A vacuum gripper presses and vibrates floor tiles into their bed. Its cup plate is 8 mm aluminium, 660 mm wide, with a large window. In front of that window only a strip 28 mm wide is left, and it is too limp. This part stiffens the strip.

Datum: the plate's middle and its top face.
- The plate's front edge is flat, with M4 threads at ±80 and ±240 mm, 4 mm below the top face.
- The held tile's surface lies 42 mm below the top face. Nothing may touch it, nor stand out past the plate's ends.
- Four vibration motors on the plate run at 7,000 rpm.
- Wet adhesive may splash up.
- As light as possible, since it hangs at the end of a robot arm.
- One per gripper, 60 a year.

Height gives stiffness for the least weight, so the part is a thin bar on edge, screwed to the front of the plate. The strip alone has 28 × 8³/12 = 1,200 mm⁴. A bar of 4 × 32 mm adds 4 × 32³/12 = 10,900 mm⁴, nine times as much, for about 0.2 kg.

It stands 4 mm above the plate's top face and reaches 28 mm below it, which leaves 14 mm to the tile. At 652 mm it ends 4 mm inside the plate on both sides.

The 5052 sheet stays bare, so alkaline splashes must be wiped off before they eat into it. Laser cutting gives outline and holes in one step. Four 4.5 mm holes match the M4 threads; with 160 mm between screws the bar follows the plate closely. The corners are rounded to 3 mm, as hands work near them when cups are changed.

The part in OpenSCAD (millimetres):

```openscad
// Edge bar. x runs along the plate's front edge from its middle, y points up with the plate's top face at -292, and z points forward from the edge.

$fn = 96;

M4_CLEAR = 4.5;  // ISO 273 medium

CUP_TOP = -292;
CUP_T = 8;
CUP_HALF = 330;
EDGE_BAR_SCREWS = [-240, -80, 80, 240];

BAR_T = 4;
eps = 0.01;

module rectangle(u0, u1, v0, v1, radius = 0) {
    translate([u0 + radius, v0 + radius])
        offset(r = radius)
            square([u1 - u0 - 2 * radius, v1 - v0 - 2 * radius]);
}

difference() {
    linear_extrude(BAR_T)
        rectangle(-(CUP_HALF - 4), CUP_HALF - 4, CUP_TOP - 28, CUP_TOP + 4, 3);
    for (x = EDGE_BAR_SCREWS)
        translate([x, CUP_TOP - CUP_T / 2, -eps])
            cylinder(d = M4_CLEAR, h = BAR_T + 2 * eps);
}
```
